We need the lid over the rear deck of a floor-running tow tractor, 300 a year. It keeps grit off the battery bay and comes off for service. It carries no working load, but people lean on it.

Datum: vehicle centreline, rear edge of the cover in front (y = 0), top of the ledges (z = 0). The ledges run along both sides outside x = ±152, from y = 7.5 to 556, with M5 threads at x = ±162 and y = 21, 151, 281, 411 and 541. Two upright bulkheads also reach z = 0, at y = 103 to 106 and 446 to 449. The side plates' inner faces are at x = ±206 and their top edges at z = +2. The sheet must not stand above them, because racks pass overhead. The rear wall's face is at y = 563. Beyond the ledges' ends there is free depth down to z = -35.

The ledges leave 2 mm up to the side plates' edges, so the cover is 2 mm S235 sheet, laser-cut, folded and powder-coated. A flat sheet that thin would sag at its two free ends, where nothing lies under it between the ledges. Both ends are therefore folded down 20 mm. The folds stand 4 mm clear of the ledges' ends, so the bends do not ride on them. In between, the two bulkheads support the sheet.

It measures 410 × 560.5 mm. That leaves 1 mm at each side plate and at the rear wall, and a 1.5 mm seam to the cover in front. The ten holes are 6 mm for M5, because the ledges belong to a welded body and their threads will not lie exactly true.

CAD program (CadQuery, mm):

```python
"""Rear cover.

x and z are the brief's; y counts from the vehicle's front, so the brief's y = 0 lies at y = 834 here.
"""

import cadquery as cq

LENGTH = 1400
WIDTH = 420
SKIN = 2
SHEET = 3
PANEL = 4
OUT = WIDTH / 2  # outer face of a side plate
IN = OUT - PANEL  # its inner face
COVER_SEAM = 834
SEAM = 1.5
COVER_HEM = 20
TAIL_Y = LENGTH - SHEET  # inner face of the rear wall
COVER_SCREW_X = 162
REAR_SCREW_Y = range(855, LENGTH, 130)
REAR_SCREWS = [(s * COVER_SCREW_X, y) for s in (-1, 1) for y in REAR_SCREW_Y]
CLEAR = {3: 3.4, 4: 4.5, 5: 5.5, 6: 6.6, 8: 9, 10: 11}


def block(front, back, top, radius):
    """A block as wide as the cover, standing on the hems' lower edge, with its front and back top edges rounded."""
    bottom = SKIN - COVER_HEM
    return (
        cq.Workplane("XY", origin=(0, front, bottom))
        .box(2 * (IN - 1), back - front, top - bottom, centered=(True, False, False))
        .edges("|X and >Z")
        .fillet(radius)
    )


def cover_sheet(front, back):
    return block(front, back, SKIN, 2 * SKIN).cut(block(front + SKIN, back - SKIN, 0, SKIN))


screw_holes = cq.Workplane("XY").pushPoints(REAR_SCREWS).circle((CLEAR[5] + 0.5) / 2).extrude(COVER_HEM, both=True)

cover = cover_sheet(COVER_SEAM + SEAM, TAIL_Y - 1).cut(screw_holes)

result = cover
```
